In a hopping robot's leg a tubular magnet hangs mouth down in a plastic cup, held by screws at its top. A keeper on the outside of the cup must hold the magnet's lower rim should those screws work loose.

From the cup's top face, on its axis, in mm:
- Cup: 37.5 across, ending at z = -68.5; free outside below z = -45.
- Magnet: 31.8 across, its rim at z = -79.8, its mouth 26.6 across.
- A winding 25.8 across moves up and down in the mouth and must never be touched.
- In the hardest landing the foot below comes within 3 of the rim, in a recess 10 wide that reaches 24 from the axis.

Load: 50 N downward from the magnet. The robot runs indoors, and two keepers are needed a year.

The keeper is a small hook: a strip on the cup's side with a toe under the magnet. It is sintered in PA12 on its side, so that the layers run round the bend and the toe cannot split off along one.

The toe starts 0.1 mm below the rim and is 2.4 mm thick, which leaves 0.5 mm over the foot in the hardest landing. It ends 14.3 mm from the axis. There it catches 1.6 mm of the rim and stays 1.4 mm clear of the winding. Under 50 N, about 1 mm from its root, it bends at 7 MPa.

The strip is 8 mm wide and reaches 23 mm from the axis, so it fits the recess. Its back is hollowed to the cup's curve and glued over about 18 × 8 mm, where 50 N is only 0.35 MPa in shear. Lower down it is hollowed to clear the magnet by 0.2 mm, so that it never pushes the magnet sideways.

The model, in build123d:

```python
"""Magnet keeper."""

from build123d import *

MAGNET_D, MAGNET_L = 31.8, 76.2
MAGNET_BORE = 26.6
CUP_D = 37.5
CUP_L = 68.5
CUP_LID = 3.6
KEEPER_W = 8
KEEPER_R = 23
KEEPER_TOP = -50
KEEPER_TOE = 2.4
KEEPER_SETBACK = 1  # the printed toe ends this far outside the magnet's bore, clear of the winding
MAGNET_MOUTH = -CUP_LID - MAGNET_L
ON_BASE = (Align.CENTER, Align.CENTER, Align.MIN)

toe, waist, tip = MAGNET_MOUTH - 0.1, MAGNET_D / 2 + 0.2, MAGNET_BORE / 2 + KEEPER_SETBACK
with BuildPart() as keeper:
    with BuildSketch(Plane.XZ) as side:
        Polygon((tip, toe - KEEPER_TOE), (KEEPER_R, toe - KEEPER_TOE), (KEEPER_R, KEEPER_TOP), (tip, KEEPER_TOP), align=None)
        fillet(side.vertices().group_by(Axis.X)[-1], 3)
    extrude(amount=KEEPER_W / 2, both=True)
    fillet([e for face in keeper.faces().filter_by(Axis.Y) for e in face.edges() if e.center().X > tip + 1], 1)
    for bottom, r in ((-CUP_L - 0.2, CUP_D / 2 + 0.03), (toe, waist)):  # hollowed to the cup and to the magnet body
        with Locations((0, 0, bottom)):
            Cylinder(r, CUP_L, align=ON_BASE, mode=Mode.SUBTRACT)

result = keeper.part
```
